Design the spindle that carries the turning brush of a hose-fed wash brush. From the housing's rim as datum, its 6.25 mm bearings lie 29.5 to 36 mm behind, closed at 36.5 mm, and from 1.5 mm behind to 5 mm ahead; a 6 mm wide plastic gear with its front face 21.7 mm behind must turn with it and take its thrust, a turbine with a 6.2 mm bore spins freely on it from 20 to 3.3 mm behind, and the brush's 11 mm hub, 5.8 to 16 mm ahead, must turn with it yet come off for service. Everything ahead of the gear is slid on from the front; the worst loads are 1,000 N mm at stall and a 30 N push on the brush, 49.5 mm off the axis, in water and shampoo, for 100,000 a year.

It has to stay smooth in water inside plastic bearings, so it is 304 stainless, 6 mm thick. At this volume I cold head it, which forms the collar and hexagon without cutting bar away.

The 9 mm collar, 1.5 mm thick, stands just ahead of the gear and pushes on it. Behind the collar a knurl, 6.4 mm across and 5 mm long, gives the gear's plastic a grip.

The brush is driven by a hexagon 5 mm across flats and 10.2 mm long. Its corners lie inside the 6 mm circle, so turbine and bearing slide over it. An M3 thread in the end, 8.5 mm deep, takes the screw that keeps the brush on and leaves 1 mm of steel at the flats.

The weakest section is the drilled hexagon at the hub's back. There 30 N × 49.5 mm = 1,485 N mm gives about 120 MPa in bending, and the 1,000 N mm at stall gives about 45 MPa in shear. Even if both peaked at one point, that would be √(120² + 3 × 45²) = 143 MPa, under the 205 MPa or so at which soft 304 yields.

CAD program (CadQuery, mm):

```python
"""Shaft."""

from math import cos, radians, tan
import cadquery as cq

END_PLAY = 0.2
DISC_Z = 11
DISC_T = 3
DISC_CAP_H = 6
DISC_BOSS_Z = 5.8
SCREW_D = 3
SCREW_RECESS_H = 4
CUP_FRONT = -9
SPOKE_T = 3
PINION_W = 8
SHAFT_D, SHAFT_BACK, COLLAR_D, COLLAR_T, KNURL_D, KNURL_L = 6, -35.5, 9, 1.5, 6.4, 5
HEX_AF, TAP_DEPTH, TAP_DRILL, DRILL_DEPTH = 5, 8.5, 2.5, 11
SPOKE_Z = CUP_FRONT - SPOKE_T
MESH_Z = SPOKE_Z - PINION_W  # the back end of the turbine's bore
COLLAR_Z = MESH_Z - END_PLAY - COLLAR_T
DISC_FACE = DISC_Z + DISC_T
DISC_TOP = DISC_FACE + DISC_CAP_H
SHAFT_FRONT = DISC_TOP - SCREW_RECESS_H
HEX_L = SHAFT_FRONT - DISC_BOSS_Z


def slope(angle):
    return tan(radians(angle))


def turned(*profile):
    """The solid of revolution of (radius, z) corners."""
    return cq.Workplane("XZ").polyline(profile).close().revolve(360, (0, 0), (0, 1))


def shaft_profile():
    r, knurl_end = SHAFT_D / 2, COLLAR_Z - KNURL_L
    return [(0, SHAFT_BACK), (r - 0.4, SHAFT_BACK), (r, SHAFT_BACK + 0.4), (r, knurl_end - 0.6), (KNURL_D / 2, knurl_end), (KNURL_D / 2, COLLAR_Z),
            (COLLAR_D / 2, COLLAR_Z), (COLLAR_D / 2, COLLAR_Z + COLLAR_T), (r, COLLAR_Z + COLLAR_T), (r, SHAFT_FRONT), (0, SHAFT_FRONT)]


thread_end, drill_end = SHAFT_FRONT - TAP_DEPTH, SHAFT_FRONT - DRILL_DEPTH
hex_cutter = (
    cq.Workplane("XY", origin=(0, 0, SHAFT_FRONT))
    .circle(SHAFT_D)
    .polygon(6, HEX_AF / cos(radians(30)))
    .extrude(-HEX_L)
)
tapped_hole = turned((0, SHAFT_FRONT), (SCREW_D / 2, SHAFT_FRONT), (SCREW_D / 2, thread_end), (TAP_DRILL / 2, thread_end),
                     (TAP_DRILL / 2, drill_end), (0, drill_end - TAP_DRILL / 2 / slope(59)))

result = turned(*shaft_profile()).cut(hex_cutter).cut(tapped_hole)
```
